Each phase of a 400 V cabinet needs an upright conductor that takes 341 A between the cabinet's own cable and the installer's terminal, at no more than 3 A/mm² because there are no fans at 40 °C. From its middle, M8 insulators hold it at ±30 mm, the installer's terminal is bolted on with two M10 at 85 and 115 mm up, and the cabinet's lug, 30 mm wide, with one M10 at 115 mm down. Lid and floor of the guard leave 350 mm of height, the neighbouring phases stand at 60 mm centres and push it sideways with 3.0 kN/m in a short circuit, and 3,000 are made a year.

Flat copper of 30 x 10 mm comes as stock, so the bar only needs sawing, drilling and tinning. The tin keeps the bolted joints from oxidising.

The width matches the lug's palm and leaves 30 mm between phases. The tightest section is at an 11 mm hole: (30 - 11) x 10 = 190 mm², or 341/190 = 1.8 A/mm². A bar 5 mm thick would reach 3.6 A/mm² there, over the limit.

The bar is 260 mm long, which puts the centres of the outermost holes 15 mm from its ends. Each end overhangs its insulator by 100 mm. In a short circuit that bends it with 3.0 x 100²/2 = 15,000 N·mm, or about 10 MPa at the 9 mm fixing hole.

Both ends have the same two M10 holes, though the lower end uses only one. The bar can then be fitted either way up.

The part in OpenSCAD (millimetres):

```openscad
// Terminal bar.

$fn = 96;

CLEAR_M8 = 9;  // hole for M8 screws
BAR_W = 30;
BAR_T = 10;
BAR_HOLE = 11;  // for M10
BAR_END = 15;
BAR_NEXT = 30;
TERMINAL_L = 260;
INSULATOR_Z = 30;
FIELD_HOLES = [TERMINAL_L / 2 - BAR_END, TERMINAL_L / 2 - BAR_END - BAR_NEXT];
eps = 0.1;


// Round holes through the bar, at the given heights.
module holes(spots, d) {
    for (y = spots)
        translate([0, y, -eps])
            cylinder(d = d, h = BAR_T + 2 * eps);
}


// An upright bar: y is the height, z the thickness.
module flat_bar(low, high, lug_holes, fixing_holes) {
    difference() {
        translate([-BAR_W / 2, low, 0])
            cube([BAR_W, high - low, BAR_T]);
        holes(lug_holes, BAR_HOLE);
        holes(fixing_holes, CLEAR_M8);
    }
}


module terminal_bar() {
    flat_bar(
        -TERMINAL_L / 2, TERMINAL_L / 2,
        [for (s = [-1, 1], z = FIELD_HOLES) s * z],
        [-INSULATOR_Z, INSULATOR_Z]
    );
}


terminal_bar();
```
